Every joint drive of a robot has a thin steel tube, 13 mm outside and 12 inside, that turns with the output and carries leads with 11.5 mm plugs; at its rear end this part must hold a magnetic ring and run in a ball bearing. Measured backward from the tube's end, the bearing (15 x 21 x 4 mm) lies from -5.2 to -1.2 mm, the ring (bore 15, 29 across, 1.5 thick) from 0 to 1.5, and a fixed circuit board with a 16 mm hole from 2.8 to 4.4. The motor's own ring, with a bore of 30 mm, turns round this one, and their rear faces are flush. The loads are small, but the ring must run true, the leads must not chafe on the tube or the board, and the part must come off from the rear for repairs without straining the tube; 80 are needed a year.

A ring that wobbles gives a false angle, so journal, collar, seat and bore are turned in one chucking, from 6061. The hub is pressed lightly on the tube, with 0.02 mm on the diameter.

From front to rear it has a 15.01 mm journal for the bearing, a collar 1.2 mm wide and 16.8 mm across, and a 14.95 mm seat on which the ring is bonded. The collar sets the distance between bearing and ring.

The seat runs on through the board's hole, with about 0.5 mm all round, and ends flush with the board's far face. There the bore narrows to 12 mm. This mouth covers the tube's end and the board's edge, so the leads touch only smooth aluminium there, and the plugs still pass.

Between the mouth and the tube's end a groove 1.5 mm wide stays open. An internal puller grips in it and draws off hub, ring and bearing together.

The part in FreeCAD (millimetres):

```python
"""Output encoder hub."""

import FreeCAD as App
import Part
from FreeCAD import Vector

BRAKE_PLATE = 2.5
BRAKE_PILOT = 1
SPACER_L = 16
BOARD_T = 1.6
TUBE_D = 13
TUBE_BORE = 12
TUBE_BEARING = (15, 21, 4)
BRAKE_HUB = (-7, BRAKE_PILOT)
OUTPUT_RING = (15, 29, 1.5)
RING_GAP = 1.3
HUB_SEAT, HUB_COLLAR = 3.5, 1.2  # from z = 0 to the bearing, and from that to the ring
PULLER_GROOVE = 1.5
PRESS = 0.02
BEARING_PRESS = 0.01
GLUE = 0.05


def broken(profile, edge=0.4):
    """A half section (r, z) with every square outside corner chamfered."""
    corners = [Vector(r, 0, z) for r, z in profile]
    turn = sum(a.cross(b).y for a, b in zip(corners, corners[1:] + corners[:1]))
    points = []
    for before, p, after in zip(corners[-1:] + corners[:-1], corners, corners[1:] + corners[:1]):
        a, b = before - p, after - p
        size = min(edge, 0.4 * a.Length, 0.4 * b.Length)
        if p.x > 0 and b.cross(a).y * turn > 0 and abs(a.dot(b)) < 1e-6 and size > 0.15:
            points += [p + a * (size / a.Length), p + b * (size / b.Length)]
        else:
            points.append(p)
    return [(round(p.x, 3), round(p.z, 3)) for p in points]


def turn(profile, edge=0.4):
    """Revolves a half section (r, z) about z."""
    points = [Vector(r, 0, z) for r, z in broken(profile, edge)]
    face = Part.Face(Part.makePolygon(points + points[:1]))
    return face.revolve(Vector(0, 0, 0), Vector(0, 0, 1), 360)


def ring_face():
    """The magnetised face of both rings, from z = 0."""
    return RING_GAP - BRAKE_PLATE - SPACER_L - BRAKE_HUB[0]


def make_output_encoder_hub():
    """It is pressed lightly on the wire tube until the two rings are flush; an internal puller in the groove behind the tube's end draws it off with ring and bearing.
    Its smooth mouth keeps the bus leads off the tube's end and the board.
    z = 0 lies 8.7 mm in front of the tube's end, and z looks toward the front."""
    journal, seat, tube = (TUBE_BEARING[0] + BEARING_PRESS) / 2, (OUTPUT_RING[0] - GLUE) / 2, (TUBE_D - PRESS) / 2
    collar, mouth = -HUB_SEAT - TUBE_BEARING[2], ring_face() - RING_GAP - BOARD_T
    back = collar - HUB_COLLAR
    return turn([
        (tube, -HUB_SEAT),
        (journal, -HUB_SEAT),
        (journal, collar),
        (8.4, collar),
        (8.4, back),
        (seat, back),
        (seat, mouth),
        (TUBE_BORE / 2, mouth),
        (TUBE_BORE / 2, back - PULLER_GROOVE),
        (tube, back - PULLER_GROOVE),
    ], 0.3)


result = make_output_encoder_hub()
Part.show(result)
```
